- Joins a small servo motor to its reducer at the end of a robot's wrist, and both to the wrist body.
- Datum: motor's mounting face, which is also the floor of a recess in the body, 58 mm across and 2 mm deep.
- Motor: 30 mm pilot, 2.5 mm high; shaft 20 mm long; four M3 screws on a 45 mm circle at 45°, with heads on the motor's side. Once it is in the body, no tool reaches them.
- Reducer: 58 mm across, with a 38 mm spigot 2 mm long. Four M3 screws on a 51 mm circle, at 0°, 90°, 180° and 270°, run from it into the body.
- The reducer's driving hub sits on the motor's shaft, from 7 mm before the reducer's mounting face to 8 mm beyond it. It must be fully on the shaft and clear of the pilot. A set screw 3 mm before that face holds it, out of reach once the plate is on, so the hub goes on first and its 29.6 mm rim must pass through the plate.
- Peak torque 16 N m, and up to 31 N m of tilt from the tool.
- 400 a year, exposed to spatter.

The hub sets the thickness. To clear the 2.5 mm pilot, the plate must be thicker than 9.5 mm; to keep the hub fully on the 20 mm shaft, no more than 12. I take 11.

Motor and reducer must run true to each other. The 30 mm bore for the pilot and the 38 mm recess for the spigot open to the same side, so they and the 57.96 mm rim can be turned in one clamping. The recess is 3 mm deep, so the spigot never bottoms.

On the bench the hub is fixed to the shaft, and the plate slips over it: the 30 mm bore leaves its rim 0.2 mm all round. The motor is then screwed to the plate, into blind M3 threads 6.5 mm deep, and goes in with it. Then the reducer's four long screws pass through 3.4 mm holes and clamp everything. At about 3.9 kN each they hold 4 × 3,900 × 0.12 × 0.0255 = 48 N m by friction, against 16, and the tilt pulls a screw by only 31 / (2 × 0.0255) = 608 N. For such loads 6061 bar will do. Its rim shows, so the outer 9 mm of it is painted. All else is masked: the 2 mm of rim in the recess has only 0.04 mm of play, paint under the screws' clamping would creep and slacken them, and the body is earthed through these faces.

The model, in CadQuery:

```python
"""Twist motor plate."""

import cadquery as cq

LEAD_IN = 0.5
PLAY = 0.04
PITCH = 0.5
CLEAR = 3.4

TWIST_MOTOR_PCD = 45
TWIST_MOTOR_SCREW = 3
TWIST_MOTOR_PILOT = 30

TWIST_GEAR_D = 58
TWIST_GEAR_PCD = 51
TWIST_GEAR_SCREWS = 4

SPIGOT_L = 2
TWIST_PLATE_T = 9
RECESS_D = 38
TAP_DEPTH = 6.5

radius = cq.selectors.RadiusNthSelector

# The turned plate, with a lead-in on each edge
plate = (
    cq.Workplane("XY")
    .circle((TWIST_GEAR_D - PLAY) / 2)
    .circle(TWIST_MOTOR_PILOT / 2)
    .extrude(TWIST_PLATE_T + SPIGOT_L)
    .faces(">Z").workplane(origin=(0, 0, 0))
    .hole(RECESS_D, SPIGOT_L + 1)
)
plate = plate.edges(radius(0)).chamfer(LEAD_IN)  # both ends of the pilot bore
plate = plate.edges(radius(-1)).chamfer(LEAD_IN)  # both ends of the outside
plate = plate.faces(">Z").edges(radius(0)).chamfer(LEAD_IN)  # mouth of the recess

# Clearance holes for the gear's screws
drills = (
    cq.Workplane("XY")
    .polarArray(TWIST_GEAR_PCD / 2, 0, 360, TWIST_GEAR_SCREWS)
    .circle(CLEAR / 2)
    .extrude(12)
)

# Tapped holes for the motor's screws, with the tap drill running deeper
motor_spots = cq.Workplane("XY").polarArray(TWIST_MOTOR_PCD / 2, 45, 360, 4)
threads = motor_spots.circle(TWIST_MOTOR_SCREW / 2).extrude(TAP_DEPTH)
tap_drills = motor_spots.circle((TWIST_MOTOR_SCREW - PITCH) / 2).extrude(TAP_DEPTH + 2 * PITCH)

result = plate.cut(drills).cut(threads).cut(tap_drills)
```
